- Job: carry the moving end of a drag chain beside a robot's traverse carriage.
- Datum: midway between two M6 threads in the top of the carriage plate. They are 50 mm apart along the travel; the plate ends 43 mm outward of them.
- The chain's end plate is 100 mm wide and 40 mm long. It hangs with its top face 95 mm above the carriage plate.
- Its two M5 holes lie 120 and 160 mm outward of the datum, and 10 mm along the travel from it.
- Chain and leads weigh on that end with about 50 N, and push or pull with as much when the carriage starts.
- Make 150 a year. The chain must be removable with one tool, from below.

The bracket has to step up 95 mm and reach out beyond the plate, which a single Z-shaped strip does with two bends. It is laser-cut from S235, bent and powder-coated.

The upright stands 34 mm outward of the screws, still over the carriage plate. From there the chain's middle is 106 mm away. With 4 mm sheet 84 mm wide, 50 N bends the shelf by 50 x 106³ / (3 x 210,000 x 448) = 0.2 mm, and the upright's bending adds about 0.6 mm. Sheet of 2 mm would give eight times that, and the chain's end would nod at each start.

Two 6.6 mm holes take the foot's M6 screws. The shelf has two 6.4 mm holes for pressed-in M5 nuts, so the chain is screwed on from below without holding a nut.

The model, in CadQuery:

```python
"""Chain bracket. The origin lies on the carriage plate's top, 78 mm inward of the brief's datum; x runs along the travel, away from the chain's links, y outward and z up."""

import cadquery as cq

BEAM_W = 200
BEAM_TOP = 487
X_TRAY_Z = 348
X_CHAIN_Y = 318
CHAIN_BRACKET_T = 4
SLIDE_L = 400
SLIDE_GAP = 35
BIG_T = 20
X_BAR_HIGH = 58
X_CHAIN_H = 50
X_CHAIN_R = 125
X_CHAIN_MOVING = 1275
CHAIN_END = 40
CLEAR = {3: 3.4, 4: 4.5, 5: 5.5, 6: 6.6, 8: 9, 10: 11}
CLINCH = {4: (5.4, 7.9), 5: (6.4, 8.7)}  # shank, body

BEAM = cq.Vector(0, BEAM_W / 2, BEAM_TOP)  # between the tracks' seats, at the cabinet
SLIDE_RISE = BIG_T / 2 + X_BAR_HIGH
SLIDE = BEAM + cq.Vector(-SLIDE_GAP - SLIDE_L / 2, 0, SLIDE_RISE)  # middle of the X plate's top
X_CHAIN_PLACE = cq.Vector(-1575, X_CHAIN_Y, X_TRAY_Z + 2 + X_CHAIN_H / 2 + X_CHAIN_R)
X_CHAIN_HOLES = [
    X_CHAIN_PLACE + cq.Vector(X_CHAIN_MOVING + CHAIN_END / 2, s * 20, X_CHAIN_R + X_CHAIN_H / 2)
    for s in (-1, 1)
]
CHAIN_BRACKET = SLIDE + cq.Vector(-55, 0, 0)
CHAIN_BRACKET_HOLES = [(s * 25, 78) for s in (-1, 1)]


def make_chain_bracket():
    t, top = CHAIN_BRACKET_T, X_CHAIN_HOLES[0].z - SLIDE.z
    web, end = 112, X_CHAIN_Y - BEAM_W / 2 + 53
    chain_holes = [(p.x - CHAIN_BRACKET.x, p.y - CHAIN_BRACKET.y) for p in X_CHAIN_HOLES]

    # The section of a bent sheet, with an inside radius of one thickness.
    part = (
        cq.Workplane("YZ")
        .moveTo(66, 0)
        .lineTo(web - 2 * t, 0)
        .tangentArcPoint((web, 2 * t), relative=False)
        .lineTo(web, top - t)
        .tangentArcPoint((web + t, top), relative=False)
        .lineTo(end, top)
        .lineTo(end, top + t)
        .lineTo(web + t, top + t)
        .tangentArcPoint((web - t, top - t), relative=False)
        .lineTo(web - t, 2 * t)
        .tangentArcPoint((web - 2 * t, t), relative=False)
        .lineTo(66, t)
        .close()
        .extrude(42, both=True)
    )
    plate_screws = cq.Workplane("XY").pushPoints(CHAIN_BRACKET_HOLES).circle(CLEAR[6] / 2).extrude(t)
    chain_nuts = (
        cq.Workplane("XY", origin=(0, 0, top))
        .pushPoints(chain_holes)
        .circle(CLINCH[5][0] / 2)
        .extrude(t)
    )
    return part.cut(plate_screws).cut(chain_nuts)


result = make_chain_bracket()
```
